Under the foot of a scanner's column runs a short toothed belt, in water. It needs a guard that keeps detector leads and fingers out and empties itself when the basin is drained.

The foot's underside is the datum: 28 mm wide, from y -10.5 to y 69, with y counted from the lead screw's axis. The second shaft is at y 58. Both pulleys are 12.2 mm across and carry a belt 1 mm thick. One has flanges of 16.2 mm. They reach 9.6 mm below the foot. The foot has M3 threads on its centreline at y 22 and 37, between the belt's runs. The basin's floor lies 22 mm below the foot, and the guard travels over it.

There is no load but handling. The guard comes off whenever the belt is changed, which is done with the whole drive frame lifted out of the basin. Per year: 40.

The only threads lie inside the belt's loop, so the tub has an island there. It is 8 mm wide and 23 long, and stays 2 mm clear of each run. Two M3 screws, countersunk from below, go through it and free the whole guard.

Around the island runs a channel 19 mm wide, 1.4 mm clear of the flanges. It is 10.5 mm deep, which leaves 0.9 mm under the pulleys, over a 1.5 mm floor. That makes 12 mm in all, 10 mm above the basin's floor. This is too little for a key or for drawing the screws, so the frame has to come out of the basin first.

The outline follows the foot. The end walls are thin, 1 and 1.5 mm, but carry nothing. A 4 mm hole under each shaft drains the channel.

For 40 a year it is milled from aluminium 6061-T6, with all of the channel reached from the open side.

The part in FreeCAD (millimetres):

```python
"""Belt tub. Its underside is z 0 and the foot's underside z 12; the lead screw's axis is at y -27."""

import FreeCAD as App
import Part
from FreeCAD import Vector

CLEAR = {2: 2.4, 2.5: 2.9, 3: 3.4, 4: 4.5, 5: 5.5}
Z_MOTOR_Y = 31
COLUMN_W = 28
Z_SCREW_Y = -27
FOOT_Y = (-37.5, 42)
TUB_H = 12
TUB_FLOOR = 1.5
TUB_SCREWS = [(0, -5), (0, 10)]


def slot(y, width, z, height):
    """An upright slot along y, with its end arcs centred at y[0] and y[1]."""
    r = width / 2
    a, b = Vector(r, y[0], z), Vector(r, y[1], z)
    c, d = Vector(-r, y[1], z), Vector(-r, y[0], z)
    wire = Part.Wire([
        Part.LineSegment(a, b).toShape(),
        Part.Arc(b, Vector(0, y[1] + r, z), c).toShape(),
        Part.LineSegment(c, d).toShape(),
        Part.Arc(d, Vector(0, y[0] - r, z), a).toShape(),
    ])
    return Part.Face(wire).extrude(Vector(0, 0, height))


def drilled(shape, points, d, depth):
    for x, y in points:
        shape = shape.cut(Part.makeCylinder(d / 2, depth, Vector(x, y, 0)))
    return shape


def coned(shape, points, mouth, d):
    for x, y in points:
        shape = shape.cut(Part.makeCone(mouth / 2, d / 2, (mouth - d) / 2, Vector(x, y, 0)))
    return shape


def countersunk(shape, points, size, depth):
    shape = drilled(shape, points, CLEAR[size], depth)
    return coned(shape, points, 2.24 * size + 0.1, CLEAR[size])


Z_AXES = [(0, Z_SCREW_Y), (0, Z_MOTOR_Y)]

tub = Part.makeBox(COLUMN_W, FOOT_Y[1] - FOOT_Y[0], TUB_H, Vector(-COLUMN_W / 2, FOOT_Y[0], 0))
pocket = slot((Z_SCREW_Y, Z_MOTOR_Y), COLUMN_W - 9, TUB_FLOOR, TUB_H)
island = slot((TUB_SCREWS[0][1], TUB_SCREWS[1][1]), 8, TUB_FLOOR, TUB_H)
tub = tub.cut(pocket.cut(island))
tub = countersunk(tub, TUB_SCREWS, 3, TUB_H)
tub = drilled(tub, Z_AXES, 4, TUB_FLOOR)  # drains

result = tub
Part.show(result)
```
